- If a robot's control fails, a lug on the moving link strikes this part and the joint must stop. 800 a year.
- Seat: a 70 mm bore, 110 mm deep, in ductile iron that yields at 320 MPa. Datum: the bore's mouth, z = 0.
- A bought polyurethane sleeve, 41 mm bore, 80 mm outside and 60 mm long, stands on the mouth around this part and softens the blow.
- The lug strikes square to the axis at z = 38.
- Worst force under full drive torque: 107 kN, which must leave no lasting bend.
- In a runaway this part must give way before the iron does, without snapping, and then be replaceable from the front.

The part has to be the weak link, but a tough one. I use quenched and tempered 42CrMo4, which yields at about 650 MPa, turn it, and do not harden it further, so that it bends.

The neck is 42 mm, which stretches the sleeve by about 2% so that it grips. At 107 kN it sees 107,000 × 38 / (π/32 × 42³) = 560 MPa. It folds at 650 × 42³ / 6 = 8 kN m, or about 210 kN at the lug. A 3 mm flare eases its root.

The shank fills the bore, with 0.03 mm of interference. As the neck folds, the shank presses the iron at the mouth with 210,000 / (70 × 110) × (4 + 6 × 38/110) = 166 MPa, about half its yield. Tension in the wall around the bore comes on top, so I keep that margin; a 42 mm shank would press with 276.

An M16 thread, 24 mm deep in the free end, takes a puller as long as the neck is straight. A folded neck tilts the thread away from the bore's axis. Then saw the neck off at the mouth, drill and tap the shank M20, 40 mm deep on its axis, and draw it with a 12.9 screw and a hydraulic puller, as the fit holds with roughly 100 kN.

The part in build123d (millimetres):

```python
"""Stop pin."""

import math
from typing import NamedTuple
from build123d import *

def polar(radius, angle):
    return radius * math.cos(math.radians(angle)), radius * math.sin(math.radians(angle))


RIGHT = (1, 0, 0)
STOCK = 4  # on machined faces of castings
EDGE = 1
PITCH = {3: 0.5, 4: 0.7, 5: 0.8, 6: 1, 8: 1.25, 10: 1.5, 12: 1.75, 16: 2, 20: 2.5}
TAP_DRILL = {3: 2.5, 4: 3.3, 5: 4.2, 6: 5, 8: 6.8, 10: 8.5, 12: 10.2, 16: 14, 20: 17.5}
SPLINE_ANGLE = 25  # the steepest hob, where the standard has 30 degrees
SPLINE_PLAY = 0.05
STOP_PIN = 70
STOP_NECK = 42
STOP_DEEP = 110
STOP_PRESS = 0.03
BUFFER = (80, 60)


class Seat(NamedTuple):
    """A milled face or bore: its floor lies on plane, and all above it is cleared to height. outline: a diameter or a face."""
    name: str
    plane: Plane
    outline: object
    height: float = 3 * STOCK
    lead: float = 0  # the lead-in at the mouth of a fit
    slope: int = 45  # of the lead-in, from the axis

    def solid(self):
        if isinstance(self.outline, Face):
            return Solid.extrude(self.plane * self.outline, self.plane.z_dir * self.height)
        r = self.outline / 2
        mouth = [(r, self.height - self.lead), (r + self.lead * math.tan(math.radians(self.slope)), self.height)] if self.lead else [(r, self.height)]
        return spun([(0, 0), (r, 0), *mouth, (0, self.height)], self.plane)


class Holes(NamedTuple):
    """Drilled holes that go in from plane. A tapped one has its thread's size and depth; above: metal that may stand over the plane."""
    name: str
    plane: Plane
    points: list
    d: float
    depth: float
    thread: int = 0
    thread_depth: float = 0
    reamed: bool = False
    above: float = 0
    pitch: float = 0  # of a fine thread

    def solids(self):
        r = self.d / 2
        mouth = [(self.thread / 2, self.above), (self.thread / 2, -self.thread_depth), (r, -self.thread_depth)] if self.thread else [(r, self.above)]
        drill = spun([(0, self.above), *mouth, (r, -self.depth), (0, -self.depth - r * math.tan(math.radians(31)))])
        return [drill.moved(self.plane.location * Pos(x, y)) for x, y in self.points]


class Rim(NamedTuple):
    """A chamfer round the outside of a machined face, which lies on plane. outline: a diameter or a face."""
    plane: Plane
    outline: object
    size: float = EDGE
    name: str = "chamfer"

    def wire(self, more=0):
        wire = self.outline.outer_wire() if isinstance(self.outline, Face) else Wire.make_circle(self.outline / 2)
        return wire.offset_2d(more, Kind.ARC) if more else wire

    def solid(self):
        if isinstance(self.outline, Face):
            kept = Solid.extrude_taper(Plane.XY.offset(-self.size - 3) * Face(self.wire(3)), (0, 0, self.size + 4), 45)
            return prism(Face(self.wire(2)), -self.size - 2.5, 0.5).cut(kept).moved(self.plane.location)
        r = self.outline / 2
        return spun([(r - self.size - STOCK, STOCK), (r + self.size + 4 + STOCK, STOCK), (r + 2, -self.size - 2)], self.plane)


def tapped(name, plane, points, size, depth, above=0):
    return Holes(name, plane, points, TAP_DRILL[size], depth + 3 * PITCH[size], size, depth, above=above)


def machine(features):
    for cuts in ([f.solid() for f in features if isinstance(f, Seat)], [f.solid() for f in features if isinstance(f, Rim)], [s for f in features if isinstance(f, Holes) for s in f.solids()]):
        if cuts:
            add(cuts, mode=Mode.SUBTRACT)


def outline(points):
    """A face through corners (u, v) or (u, v, radius)."""
    edges, ends = [], []
    for k, p in enumerate(points):
        at = Vector(*p[:2])
        if len(p) > 2:
            a, b = ((Vector(*points[(k + s) % len(points)][:2]) - at).normalized() for s in (-1, 1))
            half = math.radians(a.get_angle(b)) / 2
            ends.append((at + a * (p[2] / math.tan(half)), at + b * (p[2] / math.tan(half))))
            edges.append(Edge.make_three_point_arc(ends[-1][0], at + (a + b).normalized() * (p[2] / math.sin(half) - p[2]), ends[-1][1]))
        else:
            ends.append((at, at))
    edges += [Edge.make_line(a[1], b[0]) for a, b in zip(ends, ends[1:] + ends[:1]) if (a[1] - b[0]).length > 1e-6]
    return Face(Wire(edges))


def spun(points, plane=Plane.XY):
    """The solid that a half section of (radius, height) sweeps about the plane's normal."""
    return Solid.revolve(Plane.XZ * outline(points), 360, Axis.Z).moved(plane.location)


def hull(circles):
    """The face that a band round circles (u, v, radius), listed anticlockwise, encloses."""
    ways = []
    for (u, v, r), (u2, v2, r2) in zip(circles, circles[1:] + circles[:1]):
        ways.append(math.degrees(math.atan2(v2 - v, u2 - u) - math.acos((r - r2) / math.hypot(u2 - u, v2 - v))))
    on = lambda c, angle: Vector(c[0], c[1]) + Vector(*polar(c[2], angle))
    edges = []
    for k, c in enumerate(circles):
        edges.append(Edge.make_three_point_arc(on(c, ways[k - 1]), on(c, ways[k - 1] + (ways[k] - ways[k - 1]) % 360 / 2), on(c, ways[k])))
        edges.append(Edge.make_line(on(c, ways[k]), on(circles[(k + 1) % len(circles)], ways[k])))
    return Face(Wire(edges))


def prism(face, start, end, plane=Plane.XY):
    return Solid.extrude(plane.offset(start) * face, plane.z_dir * (end - start))


def section_of(corners):
    """A turned piece's half section as (radius, z), from corners (diameter, z) or (diameter, z, chamfer)."""
    points = [Vector(c[0] / 2, c[1]) for c in corners]
    out = []
    for k, c in enumerate(corners):
        near = (points[k - 1], points[(k + 1) % len(points)]) if len(c) > 2 else ()
        out += [points[k] + (q - points[k]).normalized() * c[2] for q in near] or [points[k]]
    return [(round(p.X, 4), round(p.Y, 4)) for p in out]


def turn(corners):
    revolve(Plane.XZ * outline(section_of(corners)), Axis.Z)


def keyseat(d, z, key):
    """A closed keyseat on +x of a shaft, with its middle at z."""
    width, _, length, depth = key
    add(prism(slot(length, width), d / 2 - depth, d / 2 + 1, Plane((0, 0, z), (0, 0, 1), RIGHT)), mode=Mode.SUBTRACT)


def slot(length, width):
    return hull([(-(length - width) / 2, 0, width / 2), ((length - width) / 2, 0, width / 2)])


def half_tooth(module, teeth, radius, backlash, pressure_angle=20):
    """Half the angle that an involute tooth spans at radius."""
    pitch, pressure = module * teeth / 2, math.radians(pressure_angle)
    here = math.acos(min(1, pitch * math.cos(pressure) / radius))
    return math.degrees((math.pi * module / 2 - backlash) / (2 * pitch) + math.tan(pressure) - pressure - math.tan(here) + here)


def spline_corners(spline, diameters, play):
    """The corners of a shaft's teeth, at these diameters on each flank. One tooth stands on +x."""
    flank = [(d / 2, half_tooth(spline.module, spline.teeth, d / 2, play, SPLINE_ANGLE)) for d in diameters]
    tooth = [*((r, -half) for r, half in flank), *flank[::-1]]
    return [polar(r, angle + 360 * k / spline.teeth) for k in range(spline.teeth) for r, angle in tooth]


def spline_teeth(spline, start, end):
    """Cuts the teeth into a shaft's end between start and end."""
    corners = spline_corners(spline, (spline.root + 0.2, spline.minor - 0.6, spline.module * spline.teeth, spline.tip + 0.4), SPLINE_PLAY)
    gaps = [outline((corners + corners[:4])[k:k + 8]) for k in range(4, len(corners), 8)]
    add([prism(gap, start, end) for gap in gaps], mode=Mode.SUBTRACT)


STOP_PIN_SECTION = [(0, -STOP_DEEP), (STOP_PIN + STOP_PRESS, -STOP_DEEP, 2), (STOP_PIN + STOP_PRESS, 0, 0.5), (STOP_NECK, 0, 3), (STOP_NECK, BUFFER[1], 2), (0, BUFFER[1])]
STOP_PIN_HOLES = [tapped("puller", Plane.XY.offset(BUFFER[1]), [(0, 0)], 16, 24)]
section = STOP_PIN_SECTION
holes = STOP_PIN_HOLES
keyseats = ()
splines = ()

with BuildPart() as part:
    turn(section)
    if holes:
        machine(holes)
    for d, z, key in keyseats:
        keyseat(d, z, key)
    for spline, z in splines:
        spline_teeth(spline, z - 0.2, z + spline.length + 0.2)

result = part.part
```
